One foot of a tall filter vessel has to be held up over a steel deck rail. The rail is a 40 mm wide box section, not yet painted, and its top centreline is the datum. The foot's underside is 184 mm above it. Two M10 bolts come down through the foot, 110 mm apart along the rail and 15 mm to one side of its centreline, and their nuts must be reached from below. The filled vessel weighs about 100 kg and stands on two feet, so this support carries 0.5 kN. Coolant may drip on it. We build 200 cabinets a year with one of these in each.

With 0.5 kN to carry, access to the nuts matters more than strength. A channel on its side gives a flat top for the foot, a flat bottom to weld to the rail, and an open side and ends for a spanner.

It is laser-cut from 4 mm S235 and folded: 200 mm long, 184 mm high, with 60 mm flanges. Two 11 mm holes in the top flange are 110 mm apart and 30 mm from the outer face of the web.

The bolts stand 28 mm from the middle of the web. If all the load came there, the moment would be 500 × 28 = 14 Nm. Over a section of 200 x 4 mm that gives 26 MPa, so no gusset is needed. The stand is welded to the rail and powder coated with the deck.

CAD program (FreeCAD, mm):

```python
"""Short stand, drawn on its side: +Y is up in use, and X runs along the rail.

The rail's top centreline is at y = -92, z = -15; the web's outer face is on z = 0.
"""

import FreeCAD as App
import Part
from FreeCAD import Vector

BASE_T = 4
BAR_T = 6
SILL = 195
CLEAR_M10 = 11
DECK_Z = SILL + BAR_T
RAIL_H = 70
FEET_Z = 455


def rounded_block(length, width, depth, radius, z):
    """Block standing on z, centred in X and Y, with its top edges along X rounded."""
    block = Part.makeBox(length, width, depth, Vector(-length / 2, -width / 2, z))
    edges = [
        e
        for e in block.Edges
        if abs(e.tangentAt(e.FirstParameter).x) > 0.5
        and abs(e.CenterOfMass.z - (z + depth)) < 1e-6
    ]
    return block.makeFillet(radius, edges)


def channel(t, length, width, depth):
    """Sheet folded down along both long edges; the inside radius is one thickness."""
    outer = rounded_block(length, width, depth, 2 * t, -depth)
    inner = rounded_block(length, width - 2 * t, depth - t, t, -depth)
    return outer.cut(inner)


length = 200
height = FEET_Z - DECK_Z - RAIL_H
pitch = 110

holes = [
    Part.makeCylinder(
        CLEAR_M10 / 2, 10 / 2, Vector(s * pitch / 2, height / 2, -30), Vector(0, -1, 0)
    )
    for s in (-1, 1)
]

result = channel(BASE_T, length, height, 60).cut(holes)
Part.show(result)
```
